In a robot's wrist, a double pulley between two belts turns on a fixed vertical axle. The axle stands on a small steel plate and is taken out with it.

Datum: the plate's top, on the axle's line.
- Plate: 3 mm thick, with four 4.5 mm holes at ±10 x ±10 mm, screws from below.
- Two 6800 ball bearings (10 x 19 x 5 mm, inner ring 12.9 mm outside, outer ring 13.4 mm inside) occupy 14 to 35 mm above the datum. Their inner rings, with a spacer between, are clamped from above by a washer and an M5 screw.
- The pulley turns round the axle. Below 12 mm it leaves a 54 mm space free.
- Peak belt pulls: 256 N at 28 mm, and 91 N the opposite way at 14 mm.
- Dry, indoors.
- 300 a year.

The upper belt stresses the axle most where the bearing journal begins: 256 N × 14 mm = 3.6 N m. On 10 mm that is 3,600/98 = 37 MPa, before belt tension is added. C45 steel carries this easily, and the bearings fix the diameter anyway.

I turn journal, shoulder and the foot's rim in one chucking. The foot's underside, which sits on the plate, faces the chuck then, so I grip the finished journal in a soft collet and face the underside last, so that the journal stands square to the plate. The journal is 0.005 mm over 10 mm for a light press. It ends 0.3 mm below the upper bearing's face, so the washer clamps the ring and not the axle. An M5 thread 11 mm deep takes the screw.

The 12.5 mm shoulder supports the inner ring without touching the outer one. The foot is 40 mm wide and 7 mm thick, which leaves 5 mm under the turning pulley and gives the four M4 screws 7 mm of thread. Blackening protects the steel with almost no change of size.

The model, in FreeCAD:

```python
"""Counter axle."""

import FreeCAD as App
import Part
from FreeCAD import Vector

PITCH = {3: 0.5, 4: 0.7, 5: 0.8, 6: 1, 8: 1, 12: 1, 20: 1.5}
LEAD_IN, BREAK = 0.5, 0.3


def corners(dx, dy, x=0):
    return [(x - dx, -dy), (x + dx, -dy), (x + dx, dy), (x - dx, dy)]


def tap_drill_depth(d, depth):
    return depth + 2 * PITCH[d]


HTD5_FACE, HTD3_FACE = 14, 10
ARM_WALL = 7
QUILL_OUT = 84
Z_TIP = 0
Z_OUTER = Z_TIP + QUILL_OUT
MOTOR_PLATE_T = 5
ROLL_SPACER_H = 18
Z_ROLL_MOTOR = Z_OUTER + ARM_WALL + ROLL_SPACER_H + MOTOR_PLATE_T
RIM_T = 1.5
FLARE = 0.5
FIRST_BELT_Z = -17
Z_FIRST_BELT = Z_ROLL_MOTOR + FIRST_BELT_Z
Z_SECOND_BELT = Z_FIRST_BELT + HTD3_FACE + RIM_T + FLARE
BEARING_BORE = 10
BEARING_SPAN = 21
BEARING_SHOULDER = 12.5
BEARING_JOURNAL = BEARING_BORE + 0.005
Z_COUNTER = Z_SECOND_BELT + HTD5_FACE
COUNTER_SINK = 4
AXLE_FOOT_D, AXLE_FOOT_T, AXLE_SCREWS = 40, 7, corners(10, 10)
AXLE_SEAT = Z_COUNTER - BEARING_SPAN - Z_OUTER - COUNTER_SINK
AXLE_TOP = AXLE_SEAT + BEARING_SPAN - BREAK


def hole(d, depth, z, x=0, y=0):
    """Cutter for a hole that goes down from z."""
    return Part.makeCylinder(d / 2, depth, Vector(x, y, z - depth))


foot = Part.makeCylinder(AXLE_FOOT_D / 2, AXLE_FOOT_T)
foot = foot.makeChamfer(LEAD_IN, [e for e in foot.Edges if isinstance(e.Curve, Part.Circle)])

shoulder = Part.makeCylinder(BEARING_SHOULDER / 2, AXLE_SEAT - AXLE_FOOT_T, Vector(0, 0, AXLE_FOOT_T))

journal = Part.makeCylinder(BEARING_JOURNAL / 2, AXLE_TOP - AXLE_SEAT, Vector(0, 0, AXLE_SEAT))
journal = journal.makeChamfer(LEAD_IN, [e for e in journal.Edges
                                        if isinstance(e.Curve, Part.Circle) and e.CenterOfMass.z > AXLE_TOP - 0.01])

axle = foot.multiFuse([shoulder, journal]).removeSplitter()

holes = [hole(4, AXLE_FOOT_T, AXLE_FOOT_T, x, y) for x, y in AXLE_SCREWS]
holes.append(hole(5, 11, AXLE_TOP))
holes.append(hole(5 - PITCH[5], tap_drill_depth(5, 11), AXLE_TOP))
for cutter in holes:
    axle = axle.cut(cutter)

result = axle.removeSplitter()
Part.show(result)
```
